We need a mount for a safety lidar that has to stand out past the edge of a shelf, at the corner of a mobile robot. Beyond the edge there is only a thin plastic cover just below shelf level, which must carry nothing.

Take the lidar's centre as origin, on the shelf's top surface, x forward and y to the left. The shelf's edge runs at 45° through the point x = −61, y = 0, and the shelf lies to the left and rear of that line. It has M4 nuts at (−124, 14) and (−86, 14), and a 14 mm cable hole at (−75, 48) that must stay open. The lidar weighs 250 g, has a base 66 mm square and takes M4 screws from above at (27, 27) and (−27, −27). Its base may stand at most 8 mm above the shelf.

Floors are uneven, so count on shocks of 5 g. Two per robot, 200 a year.

A flat plate does this without a bend: it lies on the shelf at the rear and reaches out at the front. It is laser cut from 4 mm steel, tapped and powder coated.

The thickness comes from the threads. The lidar's screws enter from above and nothing can be reached below, so the plate itself is tapped M4, with more than five turns in 4 mm. The lidar's base then stands 4 mm above the shelf.

Under the lidar the plate is 72 mm wide and runs from 38 mm ahead of the centre to 62 behind, which supports the whole base. A tongue 34 mm wide goes back to x = −136 over both shelf nuts. Its edge at y = 31 stays 10 mm clear of the cable hole.

A 5 g shock on the lidar gives 0.25 × 49 × 0.086 = 1.1 N m at the nearer screw, and the plate's own weight adds about 0.8. That is about 24 N/mm² in the tongue beside the screw's hole.

The model, in build123d:

```python
"""Lidar plate."""

from build123d import *

DOWN = (Align.CENTER, Align.CENTER, Align.MAX)
CUT = Mode.SUBTRACT
CLEAR = {3: 3.4, 4: 4.5, 5: 5.5, 6: 6.6, 8: 9, 10: 11}
LIDAR_PLATE = (72, 38, 62, 4)  # width, ahead of the lidar, behind it, thickness
LIDAR_TONGUE = (34, 136)  # by which it is screwed to the shelf: width, end


def drilled(d, depth):
    Cylinder(d / 2, depth, align=DOWN, mode=CUT)


def plate(outline, thickness, holes):
    """A flat piece from z = 0, with through holes as (diameter, places)."""
    with BuildPart() as part:
        extrude(outline, thickness, dir=(0, 0, 1))
        for d, places in holes:
            with Locations(*[Pos(0, 0, thickness) * p for p in places]):
                drilled(d, thickness)
    return part.part


LIDAR_PLATE_SCREWS = [Pos(inset - LIDAR_TONGUE[1], 14) for inset in (12, 50)]
LIDAR_SCREWS = [Pos(side * 27, side * 27) for side in (-1, 1)]

width, ahead, behind, thick = LIDAR_PLATE
with BuildSketch() as outline:
    with Locations(((ahead - behind) / 2, 0)):
        RectangleRounded(ahead + behind, width, 6)
    with Locations((0, LIDAR_PLATE_SCREWS[0].position.Y)):
        RectangleRounded(LIDAR_TONGUE[1], LIDAR_TONGUE[0], 4, align=(Align.MAX, Align.CENTER))

result = plate(outline.sketch, thick, [(CLEAR[4], LIDAR_PLATE_SCREWS), (4, LIDAR_SCREWS)])
```
